- Job: one of two side supports that hold a front wheel's axle on a 500 kg hand truck.
- Datum: the axle's centre, 35 mm above the floor. The axle is 20 mm in diameter and must not turn loosely.
- Behind: a flat upright plate, its front face 54 mm back, reaching from 15 mm below the datum to 35 mm above.
- Above: a flat strap, its underside 35 mm up, running forward to 10 mm behind the datum.
- The two cheeks' outer faces are 90 mm apart; the wheel and its washers need 77 mm between them.
- Load: 0.9 kN upward per cheek, 1.8 kN when an uneven floor puts everything on one front wheel.
- Smooth indoor floors, with small sills to cross.
- 6,000 a year.

The cheek carries an upward load at the axle back to the plate behind and the strap above, so it is a flat lug joined along both edges. I cut it by laser from 6 mm S355 and weld it. Two cheeks leave 90 − 12 = 78 mm for the 77 mm wheel stack.

At the rear edge, 1.8 kN × 54 mm bends a section 50 mm high and 6 mm thick: 97,000 / 2,500 = 39 MPa. The axle presses on the bore with 1,800 / (20 × 6) = 15 MPa.

The eye has an 18 mm radius, which leaves 8 mm round the bore and 17 mm to the floor. Tangents run from it to the straight edges, so there is no inside corner. The top edge runs 4 mm past the strap's end to leave room for the weld. The bore is cut small and reamed to 20 mm after welding, so that both cheeks line up.

The part in FreeCAD (millimetres):

```python
"""Clevis cheek."""

import FreeCAD as App
import Part
from FreeCAD import Vector
from math import acos, atan2, cos, hypot, sin

PLATE = 6
LEG_Z = 20
LEG_H = 50
LEG_END = 1040
LEG_TOP = LEG_Z + LEG_H
AXLE_X = 1100
WHEEL_D = 70
BORE_6204 = 20
EYE_R = 18


def eye_plate(t, radius, hole, *corners):
    """A flat lug: a round eye at the origin, run out by tangents to the first and last of its corners."""
    def tangent(corner, way):
        a = atan2(corner[1], corner[0]) + way * acos(radius / hypot(*corner))
        return radius * cos(a), radius * sin(a)

    start, end = tangent(corners[0], -1), tangent(corners[-1], 1)
    points = [Vector(x, y, -t / 2) for x, y in (start, *corners, end)]
    sides = Part.makePolygon(points)
    eye = Part.Arc(points[-1], Vector(radius, 0, -t / 2), points[0]).toShape()
    plate = Part.Face(Part.Wire([*sides.Edges, eye])).extrude(Vector(0, 0, t))
    return plate.cut(Part.makeCylinder(hole / 2, t + 2, Vector(0, 0, -t / 2 - 1)))


back, top, foot = LEG_END + PLATE - AXLE_X, LEG_TOP - WHEEL_D / 2, LEG_Z - WHEEL_D / 2

result = eye_plate(PLATE, EYE_R, BORE_6204, (LEG_END + LEG_H - AXLE_X + 4, top), (back, top), (back, foot))
Part.show(result)
```
